Two fins flap at the top of a toy squid. One piece on the cap carries both.

Datum: the centre of the cap's top face.

- The cap has two sockets, 4 mm either side of the datum. Each squeezes a stud of 4.88 mm between pads 4.8 mm apart.
- Each fin grips a 3.2 mm bar with a clip 3.0 mm wide and 3.0 mm in outer radius. The clip's centre is 9.8 mm to the side and 8.6 mm up. The hinge line leans 26 degrees, with its top inward.
- The clip must turn freely past its surroundings but not slide along the bar.
- A fin is pushed on from the side with about 8 N.
- Two free studs at 8 mm pitch should face the front for the owner's own elements.
- 50,000 a year; indoor toy.

Both hinge lines lie in one upright plane, so the piece can be an upright plate in that plane. It is 15.8 mm wide, 11.2 mm high and 4.8 mm thick: 1.6 mm behind the hinge lines and 3.2 mm in front. One parting plane through both hinge lines halves the bars, and the plate draws off to the front and back.

At each upper corner a 3.2 mm bar sits between two lugs 3.2 mm apart. They leave the 3.0 mm clip 0.1 mm a side and stop it from sliding down the slope. The plate is cut back 3.2 mm from the hinge line, so the clip can turn.

A foot at the back makes the base 6.2 mm deep, which steadies the plate on the cap against pushes from the front and back. The sideways push is taken by the 15.8 mm width: square to the hinge line, it slopes down to meet the cap 8.6 / tan 26° - 9.8 = 7.8 mm beyond the datum, just within the 7.9 mm half-width, so it doesn't tip the piece. Its two lower studs are hollow, so the sockets can squeeze them slightly oval. Two solid studs face the front. A pocket 3.6 mm deep in the back leaves a 1.2 mm wall behind them.

The front face stands so far forward to let the studs take an ordinary element beside a fitted fin. An element 7.8 mm wide reaches 4 + 3.9 = 7.9 mm from the middle. If the face were level with the front of the bars, 1.6 mm from the hinge lines, a turning clip would stand out in front of it to within 6.9 mm of the middle, and they would overlap by 1.0 mm. The clip reaches 3.0 mm forward, so at 3.2 mm the element passes in front of it with 0.2 mm to spare.

It is injection moulded in ABS, with one slide for the bores of the lower studs.

CAD program (FreeCAD, mm):

```python
"""Fin mount. An upright plate with two studs to the front and a slanted bar between two lugs at each upper corner."""

import FreeCAD as App
import Part
from FreeCAD import Vector

PITCH = 8.0
PLATE = 3.2
SIDE_GAP = 0.1
ONE, TWO = (n * PITCH - 2 * SIDE_GAP for n in (1, 2))
STUD_D, STUD_H, STUD_BORE = 4.88, 1.7, 3.0
SOCKET_D, SOCKET_H = 4.8, 2.0  # grips a stud by 0.08
SIDE_WALL = (ONE - SOCKET_D) / 2
LEAD_IN = 0.3
BAR_D = 3.2
MOUNT_H, MOUNT_FOOT, MOUNT_FOOT_H = 11.2, 6.0, 1.6
MOUNT_NICK_W, MOUNT_NICK_H = 3.0, 0.5
FIN_BAR_X, FIN_BAR_Z, FIN_TILT = 9.8, 8.6, 26
FIN_LUG_T, FIN_LUG_L = 1.2, 4.5
FIN_CLIP_R = 3.0
FIN_CLIP_W = 3.0


def stud(base, direction, hollow=False):
    straight = STUD_H - LEAD_IN
    shape = Part.makeCylinder(STUD_D / 2, straight, base, direction)
    tip = Part.makeCone(STUD_D / 2, STUD_D / 2 - LEAD_IN, LEAD_IN, base + direction * straight, direction)
    shape = shape.fuse(tip)
    if hollow:
        shape = shape.cut(Part.makeCylinder(STUD_BORE / 2, STUD_H, base, direction))
    return shape.removeSplitter()


FIN_BAR = App.Placement(Vector(FIN_BAR_X, 0, FIN_BAR_Z), App.Rotation(Vector(0, 1, 0), -FIN_TILT))

seat = FIN_CLIP_W + 2 * SIDE_GAP
room = FIN_CLIP_R + 2 * SIDE_GAP  # from a hinge line to the cut-back and to the front face, so that a clip turns clear of the plate and of an element on the front studs

part = Part.makeBox(TWO, PLATE / 2 + room, MOUNT_H, Vector(-TWO / 2, -room, 0))
foot = Part.makeBox(TWO, MOUNT_FOOT, MOUNT_FOOT_H, Vector(-TWO / 2, -MOUNT_FOOT / 2, 0))
part = part.fuse(foot).removeSplitter()
nick = Part.makeBox(MOUNT_NICK_W, 2 * room, MOUNT_NICK_H, Vector(-MOUNT_NICK_W / 2, -room, MOUNT_H - MOUNT_NICK_H))
part = part.cut(nick)

for side in (0, 180):
    bar = (App.Placement(Vector(0, 0, 0), App.Rotation(Vector(0, 0, 1), side)) * FIN_BAR).toMatrix()
    cut_back = Part.makeBox(2 * room, 2 * room, seat, Vector(-room, -room, -seat / 2))
    part = part.cut(cut_back.transformed(bar))
    rod = Part.makeCylinder(BAR_D / 2, seat + 2 * FIN_LUG_T, Vector(0, 0, -seat / 2 - FIN_LUG_T))
    part = part.fuse(rod.transformed(bar)).removeSplitter()
    lugs = [
        Part.makeBox(FIN_LUG_L, PLATE, FIN_LUG_T, Vector(-FIN_LUG_L, -PLATE / 2, z)).transformed(bar)
        for z in (seat / 2, -seat / 2 - FIN_LUG_T)
    ]
    part = part.multiFuse(lugs).removeSplitter()

pocket_w = TWO - 2 * FIN_CLIP_R
pocket_h = MOUNT_H - MOUNT_FOOT_H - 2 * SIDE_WALL
pocket_d = SOCKET_H + room - PLATE / 2  # leaves a wall of 1.2 behind the front studs
pocket = Part.makeBox(pocket_w, pocket_d, pocket_h, Vector(-pocket_w / 2, PLATE / 2 - pocket_d, MOUNT_FOOT_H + SIDE_WALL))
# the pocket is centred between the foot and the top, less one side wall
pocket.translate(Vector(0, 0, (MOUNT_H + MOUNT_FOOT_H - SIDE_WALL) / 2 - pocket.BoundBox.Center.z))
part = part.cut(pocket)

studs = []
for x in (-PITCH / 2, PITCH / 2):
    studs.append(stud(Vector(x, -room, MOUNT_H - PITCH / 2), Vector(0, -1, 0)))
    studs.append(stud(Vector(x, 0, 0), Vector(0, 0, -1), hollow=True))

result = part.multiFuse(studs).removeSplitter()
Part.show(result)
```
